This lid closes a robot vacuum's dirt tub and holds the filtered air above it. 100,000 a year. Datum: lid's lower face, front face, centreline; heights go up.

- Tub rim: 198.8 wide, 237 at the ears; tail radius 164.8, centred 63 ahead of the front. It lies 1.4 below the lid, and 2 mm foam on it closes the gap. In the tail, a channel 40.8 wide for the bin's latch reaches in to 96.1 behind the front.
- Bay: the robot's walls beside the tub, at ±99.8 to 101.6, end 0.2 below the lid's lower face; the lid rides on them.
- Hinges: 2 mm pins 2.9 ahead, 0.7 below, in 6 mm gaps at ±81; opens 192°.
- Filter tray: 1.6 thick, welded in flush; its well is 108 x 60, 18 high, from 7 behind the front.
- Air duct: 85 x 7, heights 23 to 30, centred 8 right (seen from below).
- Roof: 32.2 high; guide rails hang to 29.9, at ±56.2 to 58.
- Tail: a tub tower 12.4 wide rises through it, with 27 mm wings that lean forward on the lid. A sprung catch, 9.6 wide, hooks at height 17, 81 behind the front; a finger must reach it.

Suction: 1000 Pa.

The lid is a shallow box upside down, so I mould it in ABS, which welds to an ABS tray. A flange follows the tub's rim, with a 1.6 mm deep recess that takes the tray flush.

The hood rises 32 mm, just under the roof, and widens from 124 mm in front toward the tail. Its walls are 2.2 mm. At 1000 Pa, about 150 cm² of roof carries 15 N. Two full-length grooves, 3.2 wide and 2.4 deep, take the guide rails with 0.2 mm of play at their inner flanks. They fold the roof as well, which stiffens it.

At the tail a finger well 19 mm wide is let into the hood. Its floor at height 17 is the ledge for the catch, and a notch lets the tower through. Shoulders beside the well back the tower's wings.

The hinge eyes are 5.6 mm wide, bored 2.2 mm to turn freely on the pins. One slide forms the air outlet, and two core the hinges.

The part in CadQuery (millimetres):

```python
"""Bin lid. Its hood holds the clean air; its wings ride on the bay's walls. It is hinged to the tub in front.

It is drawn upside down: its lower face is at z = 39 and its top at z = 7, so a height is 39 - z. Its front is at y = -63, and the tail lies toward -y."""

import math
import cadquery as cq

DRAFT = 0.6
PIN = 2  # hinge pins
PLAY = 0.2
BODY_R = 165
DUCT_T = 1.5
SUCTION_X = (-36, 52)
BIN_Y = -63
BIN_HALF = 99.4
BIN_STEP_Y = -104
BIN_EAR = (117.3, -114)
BIN_CORNER = 11
BIN_RIM, BIN_TOP, BIN_TRAY_T, HOOD_HALF = 39, 7, 1.6, 62
OUTLET_Z = (9, 16)
SEAL_GAP = 1.4
BIN_DECK = BIN_RIM - 2 * BIN_TRAY_T
HOOD_T = 2.2
HINGE = (BIN_Y + 2.9, BIN_RIM + SEAL_GAP / 2)
HINGE_X = 81
HINGE_PIN_L = 12
KNUCKLE = 2.3
CHIMNEY, FINGER_WELL = (6.8, -144.6), (9.5, -133)  # half width and front of the notches round the latch's tower and the lid's catch
LID_LEDGE = 22
RAIL_X = 56
RAIL_Z = 9.4
LATCH_BACK = -159.1
LATCH_W = 40
TAIL = -180  # beyond the lid's back


def block(x0, y0, x1, y1, end, radius=0):
    """A rectangular block that has its size at the rim and narrows toward its end by the draft."""
    plan = cq.Workplane("XY", origin=((x0 + x1) / 2, (y0 + y1) / 2, BIN_RIM)).rect(x1 - x0 - 2 * radius, y1 - y0 - 2 * radius)
    if radius:
        plan = plan.offset2D(radius)
    return plan.extrude(end - BIN_RIM, taper=DRAFT)


def opening(x0, y0, x1, y1, end, radius=0):
    """A rectangular opening that has its size at the rim and widens toward its end, as the walls round it get thinner."""
    d = abs(end - BIN_RIM) * math.tan(math.radians(DRAFT))
    r = radius + d if radius else 0
    plan = cq.Workplane("XY", origin=((x0 + x1) / 2, (y0 + y1) / 2, end)).rect(x1 - x0 + 2 * (d - r), y1 - y0 + 2 * (d - r))
    if r:
        plan = plan.offset2D(r)
    return plan.extrude(BIN_RIM - end, taper=DRAFT)


def symmetric_prism(right, inset, end):
    """A convex polygon, given by its right half from front to tail, drawn in by the inset and extruded from the rim."""
    points = [(-x, y) for x, y in right] + right[::-1]
    plan = cq.Workplane("XY", origin=(0, 0, BIN_RIM)).polyline(points).close()
    if inset:
        plan = plan.offset2D(-inset)
    return plan.extrude(end - BIN_RIM, taper=DRAFT)


def hood(inset, end):
    """The raised part of the bin's lid, which widens toward the tail."""
    right = [(HOOD_HALF, BIN_Y), (BIN_EAR[0] - 3, BIN_EAR[1] - 1), (BIN_EAR[0] - 3, TAIL)]
    return symmetric_prism(right, inset, end)


def bin_body(inset, end):
    """The bin's rim, with its ears and the channel for its latch."""
    ear_x, ear_y = BIN_EAR
    dx, dy = ear_x - BIN_HALF, ear_y - BIN_STEP_Y
    ears = symmetric_prism([(BIN_HALF - dx, BIN_STEP_Y - dy), (ear_x + dx, ear_y + dy), (ear_x + dx, TAIL)], inset, end)
    body = cq.Workplane("XY", origin=(0, 0, BIN_RIM)).circle(BODY_R - 0.2 - inset).extrude(end - BIN_RIM, taper=DRAFT)
    half = LATCH_W / 2 + 0.4 + inset
    return (
        block(-BIN_HALF + inset, TAIL, BIN_HALF - inset, BIN_Y - inset, end, BIN_CORNER - inset)
        .union(ears)
        .intersect(body)
        .cut(opening(-half, TAIL, half, LATCH_BACK + inset, end))
    )


def notch(size, end, grow=0):
    half, front = size
    return opening(-half - grow, TAIL, half + grow, front + grow, end, 2 + grow)


def seam_body(inset, end):
    """Where tub and lid meet: the seam goes round the latch's tower and the lid's catch."""
    return bin_body(inset, end).cut(notch(CHIMNEY, end, inset))


def inside(end):
    return bin_body(HOOD_T, end).intersect(hood(HOOD_T, end))


def hollow(end):
    return inside(end).cut(notch(FINGER_WELL, end, HOOD_T))


def shoulders(end):
    """They back the tower's wings."""
    return block(-FINGER_WELL[0] - 4, LATCH_BACK - 0.5, FINGER_WELL[0] + 4, LATCH_BACK + 1, end)


def knuckle(x0, x1):
    """A hinge's eye on a bracket from the lid's front."""
    (y, z), back = HINGE, BIN_Y - 0.6
    profile = (
        cq.Workplane("YZ", origin=(x0 - 1, 0, 0))
        .polyline([
            (back, BIN_DECK),
            (y + KNUCKLE, BIN_DECK),
            (y + KNUCKLE, z + KNUCKLE),
            (y - KNUCKLE, z + KNUCKLE),
            (y - KNUCKLE, BIN_RIM),
            (back, BIN_RIM),
        ])
        .close()
        .extrude(x1 - x0 + 2)
        .edges("|X and (>Y or >Z)")
        .fillet(1.5)
    )
    # drafted both ways from the rim
    lower = block(x0, back - 1, x1, y + KNUCKLE, BIN_DECK - 1)
    upper = block(x0, back - 1, x1, y + KNUCKLE, z + KNUCKLE + 1)
    return lower.union(upper).intersect(profile)


# the deck, with the wings at its sides
wings = block(BIN_HALF - 2, BIN_STEP_Y + 2, BIN_HALF + 2.8, BIN_Y - BIN_CORNER - 1, BIN_DECK).mirror("YZ", union=True)
lid = (
    seam_body(0, BIN_DECK)
    .union(shoulders(BIN_DECK).cut(notch(FINGER_WELL, BIN_DECK)))
    .union(wings)
)

# the hood
lid = lid.union(
    bin_body(0, BIN_TOP)
    .intersect(hood(0, BIN_TOP))
    .union(shoulders(BIN_TOP))
    .cut(notch(FINGER_WELL, BIN_TOP))
)

# the floor of the finger's well, on which the catch bears
well_half, well_front = FINGER_WELL[0] + 1, FINGER_WELL[1] + 1
lid = lid.union(seam_body(0, LID_LEDGE).intersect(block(-well_half, TAIL, well_half, well_front, LID_LEDGE, 3)))

# the tray and the hollow of the hood, which leaves room for the rails' grooves
rails = opening(RAIL_X - HOOD_T, TAIL, RAIL_X + 3.2 + HOOD_T, BIN_Y, BIN_TOP + HOOD_T).mirror("YZ", union=True)
lid = (
    lid.cut(seam_body(1.1, BIN_RIM - BIN_TRAY_T))
    .cut(inside(LID_LEDGE + HOOD_T).cut(notch(CHIMNEY, LID_LEDGE + HOOD_T, HOOD_T)))
    .cut(hollow(RAIL_Z + HOOD_T))
    .cut(hollow(BIN_TOP + HOOD_T).cut(rails))
)

grooves = (
    cq.Workplane("XY", origin=(RAIL_X, TAIL, BIN_TOP))
    .box(3.2, BIN_Y + 1 - TAIL, RAIL_Z - BIN_TOP, centered=False)
    .mirror("YZ", union=True)
)
lid = lid.cut(grooves)

# hinge
knuckles = knuckle(HINGE_X - 3 + PLAY, HINGE_X + 3 - PLAY).mirror("YZ", union=True)
pins = cq.Workplane("YZ").center(*HINGE).circle((PIN + PLAY) / 2).extrude(HINGE_X + HINGE_PIN_L / 2 + 0.5, both=True)
lid = lid.union(knuckles).cut(pins)

# outlet
outlet = (
    cq.Workplane("XZ", origin=(sum(SUCTION_X) / 2, BIN_Y - 3, sum(OUTLET_Z) / 2))
    .rect(SUCTION_X[1] - SUCTION_X[0] - 2 * DUCT_T - 2, OUTLET_Z[1] - OUTLET_Z[0] - 2)
    .offset2D(1)
    .extrude(-60)
)
lid = lid.cut(outlet)

result = lid
```
